- Hangs a hand lever under a tractor's handlebar and stops the sheath of its cable.
- Datum: the bar's axis, with x forward along it and z up. Lever pivot at x = 0, z = -34.
- Bar: steel tube, 22 mm across; the joint is permanent.
- Lever: 12 mm thick, turning on an M6 screw through 29 degrees. At rest its nose, 31 mm ahead of the pivot and 8 to 17 mm below it, must meet a stop. The nose tapers 10 degrees from mid thickness to each side, so its edges end 1 mm further back.
- Cable: leaves forward at z = -63. The 1.8 mm wire passes through; the 5 mm sheath must not.
- Load: up to 200 N in the cable.
- Rain, mud and gloved hands.
- One for each hand, the same on both sides: 6,000 a year.

A U folded from one 2 mm sheet of S235 does all three jobs. Its two walls carry the screw, and the web across the front is both the lever's stop and the sheath's seat. The web's inner face lies 31 mm ahead of the pivot, just where the lever's nose arrives.

The walls stand 12.6 mm apart, which leaves the lever 0.3 mm on each side. So narrow a U has to be folded over a mandrel. The 2.5 mm cable hole is drilled afterwards; it passes the 1.8 mm wire and leaves the 5 mm sheath a shoulder of 1.25 mm all round. A 4 mm hole would leave only 0.5 mm, about the thickness of the sheath's plastic cover, so the steel winding inside could push through under 200 N.

The tops of the walls end 9 mm below the bar's axis, where their inner edges touch the tube and can be welded. The web stops just short of the bar. At the front the bracket reaches down to 68 mm for the cable, but behind the pivot only to about 43 mm, which keeps it out of the fingers' way.

CAD program (CadQuery, mm):

```python
"""Lever bracket."""

import cadquery as cq

LEVER_DROP = 34
LEVER_W = 12
NIPPLE = (-3, -29)

half = LEVER_W / 2 + 1.3
t = 2

# The sheet, bent to a U around the lever
outer = (
    cq.Workplane("XY", origin=(-12, 0, -70))
    .box(44 + t / 2, 2 * half + t, 70, centered=(False, True, False))
    .edges("|Z and >X")
    .fillet(1.5 * t + t / 2)
)
inner = (
    cq.Workplane("XY", origin=(-12, 0, -70))
    .box(44 - t / 2, 2 * half - t, 70, centered=(False, True, False))
    .edges("|Z and >X")
    .fillet(1.5 * t - t / 2)
)

# The outline seen from the side
side = (
    cq.Workplane("XZ")
    .polyline([(-9, -9.05), (-9, -43), (9, -46), (12, -68), (40, -68), (40, -11.2), (27, -11.2), (27, -9.05)])
    .close()
    .extrude(20, both=True)
)
for x, z, radius in [(-9, -43, 4), (9, -46, 3), (12, -68, 3)]:
    side = side.edges("|Y").edges(cq.selectors.NearestToPointSelector((x, 0, z))).fillet(radius)

# Holes for the lever's pivot and for the cable's wire, level with the nipple that sits in the lever
pivot = cq.Workplane("XZ", origin=(0, 0, -LEVER_DROP)).circle(6.2 / 2).extrude(20, both=True)
nipple = cq.Workplane("YZ", origin=(28, 0, NIPPLE[1] - LEVER_DROP)).circle(2.5 / 2).extrude(8)

bracket = outer.cut(inner).intersect(side).cut(pivot).cut(nipple)

result = bracket
```
